Design the hub for a driven robot wheel; we use 400 a year. The wheel is 190 mm across and 50 mm wide, with an 8 mm urethane tread moulded onto your part. The gearbox's output flange is the datum: its face lies in the wheel's middle plane, and it is 40 mm across and 7 mm thick with eight M5 threads, 6.5 mm deep, on a 31.5 mm circle. Behind it the gearbox nose is 50 mm across and enters the wheel from the inner side. A plain cover disc, 171 mm across and 3 mm thick, closes the outer face with ten M4 countersunk screws on a 156 mm circle. Peak torque is 40 N m, and the tyre carries up to 740 N. It runs indoors on concrete.

Round work at 400 a year suits turning from 6061, with the holes drilled afterwards. The hub is 174 mm across and 47 mm wide, so the 3 mm disc brings it to 50. A 10 mm web bolts to the flange in the tyre's middle plane, which keeps the wheel load from tilting the joint. A 3 mm deep, 40 mm pilot centres it. The inner bore of 56 mm clears the gearbox nose by 3 mm all round, and a 46 mm recess outside takes the screw heads.

Bond alone shouldn't carry the torque. Twenty 9 mm pockets fill with tread, and 40 N m at 87 mm radius shears those pegs at 0.36 MPa. A ring groove holds the tread sideways. The disc's threads lie between the pockets, because in line they would nearly meet. Five 36 mm holes save weight.

The model, in CadQuery:

```python
"""Wheel hub. z = 0 is the wheel's inner face. It is piloted on the gearbox's flange, and bolted to it in the tyre's middle plane."""

import cadquery as cq

CLEAR = {3: 3.4, 4: 4.5, 5: 5.5, 6: 6.6, 8: 9, 10: 11}  # ISO 273 clearance holes
PITCH = {3: 0.5, 4: 0.7, 5: 0.8, 6: 1, 8: 1.25, 10: 1.5}
LEAD_IN = 0.5
WHEEL_D = 190
WHEEL_W = 50
TREAD = 8
TREAD_KEY = [(WHEEL_D - 2 * (TREAD + deep), WHEEL_W / 2 + z) for deep, z in ((0, -4), (2, -4), (2, 4), (0, 4))]  # a ring of tread in the rim
TREAD_PEG, TREAD_PEGS, TREAD_PEG_ROWS = (9, 3), 10, (12, 38)  # the tread fills these pockets in the rim; the peak torque shears its pegs at 0.4 MPa
DISC_T, DISC_CIRCLE, DISC_SCREWS = 3, 156, 10
OUTPUT_D = 40
OUTPUT_CIRCLE = 31.5
OUTPUT_SCREWS = 8
HUB_WEB, HUB_PILOT = 10, 3


def tread_peg():
    """The drilled pocket in the rim at +x, at z = 0."""
    d, deep = TREAD_PEG
    return (
        cq.Workplane("XY", origin=(rim / 2, 0, 0))
        .polyline([(-deep - 0.3 * d, 0), (-deep, d / 2), (1, d / 2), (1, 0)])
        .close()
        .revolve(360, (0, 0), (1, 0))
    )


rim, seat, z1 = WHEEL_D - 2 * TREAD, WHEEL_W / 2, WHEEL_W - DISC_T

# (diameter, z)
profile = [
    (56, LEAD_IN), (56 + 2 * LEAD_IN, 0),
    (rim, 0), *TREAD_KEY, (rim, z1),
    (46 + 2 * LEAD_IN, z1), (46, z1 - LEAD_IN),
    (46, seat + HUB_WEB), (20, seat + HUB_WEB), (20, seat), (OUTPUT_D, seat),
    (OUTPUT_D, seat - HUB_PILOT + LEAD_IN), (OUTPUT_D + 2 * LEAD_IN, seat - HUB_PILOT),
    (56, seat - HUB_PILOT),
]
hub = (
    cq.Workplane("XZ")
    .polyline([(d / 2, z) for d, z in profile])
    .close()
    .revolve(360, (0, 0), (0, 1))
)

# Output screws, lightening holes, then the disc's M4 threads with the core drilled three pitches deeper
hub = (
    hub.copyWorkplane(cq.Workplane("XY", origin=(0, 0, z1)))
    .polarArray(OUTPUT_CIRCLE / 2, 45, 360, OUTPUT_SCREWS)
    .circle(CLEAR[5] / 2)
    .cutBlind(seat - z1)
    .polarArray(108 / 2, 0, 360, 5)
    .circle(36 / 2)
    .cutBlind(-z1)
    .polarArray(DISC_CIRCLE / 2, 18, 360, DISC_SCREWS)
    .circle(4 / 2)
    .cutBlind(-9)
    .polarArray(DISC_CIRCLE / 2, 18, 360, DISC_SCREWS)
    .circle(3.3 / 2)
    .cutBlind(-9 - 3 * PITCH[4])
)

peg = tread_peg()
for k in range(TREAD_PEGS):
    for z in TREAD_PEG_ROWS:
        hub = hub.cut(peg.rotate((0, 0, 0), (0, 0, 1), 360 * k / TREAD_PEGS).translate((0, 0, z)))

result = hub
```
